Behind the last cross joist of a van's aluminium cage hangs a bar that supports the rear bumper. On each side, two of these pieces make the bracket between them: one runs straight back from the joist, the other hangs down from its rear end. The joist is 40 x 40 mm tube. From its rear face and underside as datum, the bar's front face lies 106 mm behind and its underside 106 mm below. The bar is 40 mm high and is welded to the hanging piece. One bracket must take 1 kN on the bar, downwards or forwards, when somebody steps on or pushes the bumper. Spray can reach it. With four in each van, 240 are needed a year.

The bar's place is 106 mm back and 106 mm down, so one length serves both ways round. The first piece reaches back to the bar's front face. The second hangs flush under its end and reaches the bar's underside. One saw setting covers all 240.

I use 40 x 40 x 3 tube in 6063-T6, which matches the joist's height and welds to it all round. A person's 1 kN on the bar acts about 126 mm behind the joist, a moment of 126 N m. Over a section modulus of about 5,100 mm³ that is 25 MPa at the weld, low enough for aluminium softened by welding. A forward push acts 106 mm below the upper piece's axis and gives less, 23 MPa with the direct push included.

Both ends are cut square and there are no holes.

The model, in build123d:

```python
"""Tail stay."""

import math
from functools import cache
from build123d import *

SKIN = 3
BEAD = 5  # room for the adhesive between skin and cage: 40 K move the ends of the longest panel by half of it
DOOR_REAR = -1159
DOOR_FRONT = 698
BUMPER_REAR = -1333
TUBE = 40
CAGE_Z = 600
CUT = Mode.SUBTRACT


def side_view(x=0):
    """Sketch plane (y, z) that faces +x."""
    return Plane.YZ.offset(x)


def corner(before, at, after, radius):
    """Where a radius leaves the two edges of a corner, and the cosine of half the turn."""
    a, b = (before - at).normalized(), (after - at).normalized()
    half = math.radians(180 - a.get_angle(b)) / 2
    return at + a * radius * math.tan(half), at + b * radius * math.tan(half), math.cos(half)


def outline(points, plane=Plane.XY):
    """A sketch through corners (u, v) or (u, v, radius)."""
    spots, runs = [Vector(p[0], p[1]) for p in points], []
    for k, p in enumerate(points):
        if len(p) > 2 and p[2]:
            a, b, c = corner(spots[k - 1], spots[k], spots[(k + 1) % len(spots)], p[2])
            runs.append((a, ((a + b) / 2 + spots[k] * c) / (1 + c), b))
        else:
            runs.append((spots[k],))
    edges = [Edge.make_three_point_arc(*run) for run in runs if len(run) == 3]
    edges += [Edge.make_line(a[-1], b[0]) for a, b in zip(runs, runs[1:] + runs[:1]) if (a[-1] - b[0]).length > 1e-5]
    return Face(Wire(edges)).transform_shape(plane.reverse_transform)


def oblong(us, vs, r=0):
    return [(us[0], vs[0], r), (us[1], vs[0], r), (us[1], vs[1], r), (us[0], vs[1], r)]


def centred(u, v, w, h, r=0):
    return oblong((u - w / 2, u + w / 2), (v - h / 2, v + h / 2), r)


def slab(points, plane, amount, mode=Mode.ADD):
    extrude(outline(points, plane), amount=amount, dir=plane.z_dir, mode=mode)


def box_tube(w, h, wall, length, r=0):
    """Rectangular tube along x about the origin, w along y."""
    slab(centred(0, 0, w, h, r), side_view(-length / 2), length)
    slab(centred(0, 0, w - 2 * wall, h - 2 * wall, max(r - wall, 0)), side_view(-length / 2), length, CUT)


def plain_tube(w, h, wall, length, r=0):
    with BuildPart() as tube:
        box_tube(w, h, wall, length, r)
    return tube.part


SILL_Y = (DOOR_REAR - TUBE / 2, DOOR_FRONT + TUBE / 2)
TAIL_STAY_Y = BUMPER_REAR + SKIN + BEAD + 1.5 * TUBE
REAR_PAD_Z = CAGE_Z - SILL_Y[0] + TAIL_STAY_Y


@cache
def make_tail_stay():
    return plain_tube(TUBE, TUBE, 3, CAGE_Z - REAR_PAD_Z + TUBE / 2)


result = make_tail_stay()
```
